Under the insulation of a heated stirrer sits a carrier that supports the hot stack and hangs over a spinning magnet. Heights from the bench; plan from the magnet's axis.

- Insulation above: underside at z 78.5, 175 square, with a central hollow 12 deep, 73 across at its roof and 97 at its mouth. It needs support at both levels.
- Magnet below: 60 across, top at z 87.5, up to 1,500 rpm. Keep 1.5 clear. Its field must pass.
- Four press-in spacers at (±75, ±56) need 7.1 holes; four press-in nuts at (±83, ±35) need 4.2 holes.
- A ceramic bush, 22 across, passes at (0, 68).
- A ceramic skirt surrounds it: 191 square inside at z 78.5, closing in 15° a side going up. No contact.

The stack presses down with up to 440 N, of which springs on the nuts return 250 N. It runs hot, may get wet and must take an earth connection, by the screw in the spacer at (75, 56). Make 20,000 a year.

The magnet's field has to pass and the part has to conduct to earth, stay clean when hot and wet, and hold pressed-in hardware. Stainless 304 does all four, provided that the spacers and nuts are the hardened kind made for stainless sheet. At 20,000 a year it is blanked, drawn in one stroke, then trimmed and pierced, so that the holes keep their shape and place.

The sheet is 1.5 mm thick, enough for the press-in spacers. A dome 12 mm high follows the hollow in the insulation. Its underside is at z 89, just 1.5 mm over the magnet, and its top supports the board there. The flank slopes at only 40° with R5 bends, so the metal draws gently.

A rim 8.5 mm high stiffens the floor between the spacers. The tray is 184 square: the insulation fits inside, and the rim's upper edge still stands 1.6 mm from the sloping skirt. The bush gets a 23 mm hole.

The model, in CadQuery:

```python
"""Tray."""

from math import radians, tan
import cadquery as cq

POSTS = [(x, y) for x in (-75, 75) for y in (-56, 56)]
DUCT_AT = (0, 68)
DUCT_D = 23
SKIRT_Z = 78.5
CLIP_SCREW_X = 83
CLIP_SCREW_Y = 35
TRAY_T, TRAY_W, TRAY_R, TRAY_H, DRAW_R, DOME_D, DOME_H, DOME_SLOPE = 1.5, 184, 15, 8.5, 5, 66, 12, 40
PAN_Z = SKIRT_Z - 1.5  # the floor's underside; its upper face carries the insulation at z 78.5
TRAY_Z = PAN_Z + TRAY_T
slant = lambda angle: tan(radians(angle))

CLIP_SCREWS = [(x, y) for x in (-CLIP_SCREW_X, CLIP_SCREW_X) for y in (-CLIP_SCREW_Y, CLIP_SCREW_Y)]
TRAY_HOLES = [(7.1, POSTS), (4.2, CLIP_SCREWS), (DUCT_D, [DUCT_AT])]


def pan(inset, height):
    """What fills the tray up to this height: from its underside, or from its inner face."""
    narrow = DOME_D / 2 + inset * slant(DOME_SLOPE / 2)
    wide = narrow + (DOME_H + 1) * slant(90 - DOME_SLOPE)
    dome = cq.Solid.makeCone(wide, narrow, DOME_H + 1, cq.Vector(0, 0, PAN_Z + inset - 1))
    return (
        cq.Workplane("XY", origin=(0, 0, PAN_Z + inset))
        .rect(TRAY_W - 2 * inset, TRAY_W - 2 * inset)
        .extrude(height - inset)
        .edges("|Z")
        .fillet(TRAY_R - inset)
        .cut(cq.Workplane(obj=dome))
        .edges(cq.selectors.NearestToPointSelector((0, 0, PAN_Z + DOME_H + inset)))  # the rim of the dome's top
        .fillet(DRAW_R + inset)
        .edges("<Z")
        .fillet(DRAW_R - inset)
    )


above_rim = (
    cq.Workplane("XY", origin=(0, 0, PAN_Z + TRAY_H))
    .rect(2 * TRAY_W, 2 * TRAY_W)
    .circle(DOME_D)
    .extrude(DOME_H)
)

tray = pan(0, DOME_H + 5).cut(pan(TRAY_T, DOME_H + 5)).cut(above_rim)
for d, places in TRAY_HOLES:
    tray = tray.copyWorkplane(cq.Workplane("XY", origin=(0, 0, TRAY_Z))).pushPoints(places).hole(d)

result = tray
```
